On each of the eight doors of a delivery robot's locker, a small catch is held by the latch's hook and must resist an 800 N pull from the street; 1,200 are needed a year. Measured inward from the inner face of the door's aluminium skin, the hook's holding face lies at 28.7 mm; the hook is 6 mm wide, takes up 12.8 mm in depth and enters vertically. The catch passes a slot 25 mm wide and 8 mm high, then a latch mouth 24 mm wide, 7 mm high and closed at 37 mm, and it must find its way in even when the door hangs slightly off.

A flat tongue with a window does the job: the hook drops through the window and pulls on the bar at its end. I cut it from 3.04 mm 5052-H32, which can be welded straight to the aluminium skin.

The tongue is 18 mm wide, so it has 3 mm each side in the latch's mouth, and it reaches 34 mm, short of the mouth's end. The window is 14 × 9 mm, which leaves the 6 mm hook 1.5 mm each side.

The end bar is 5 mm deep. With 800 N over the hook's width it bends by 400 × (4.5 − 1.5) = 1,200 N mm, and 1,200/12.7 gives 95 MPa, half the sheet's yield. Welding softens the alloy at the root, but there the full 18 mm carries the pull at 15 MPa. The window starts 15 mm from the weld. The tip's corners have a 4 mm radius to lead it into the slot.

The model, in CadQuery:

```python
"""Striker."""

import cadquery as cq

SKIN = 1.52
MEDIUM = 3.04
DOOR_X = 349
HINGE_X = 354.5
HINGE_OUT = HINGE_X - DOOR_X


STRIKER_BAR = -36


def make_striker():
    """x points out of the door and is 0 on the hinge line; the skin's inner face, where the tongue is welded on, lies at x = -7.02."""
    root = -HINGE_OUT - SKIN
    striker = (
        cq.Workplane("XY", origin=(STRIKER_BAR - 5, 0, 0))
        .box(root - (STRIKER_BAR - 5), 18, MEDIUM, centered=(False, True, True))
        .edges("|Z and <X")
        .fillet(4)
    )
    window = (
        cq.Workplane("XY", origin=(STRIKER_BAR + 7, 0, 0))
        .box(14, 9, MEDIUM)
        .edges("|Z")
        .fillet(1.5)
    )
    return striker.cut(window)


result = make_striker()
```
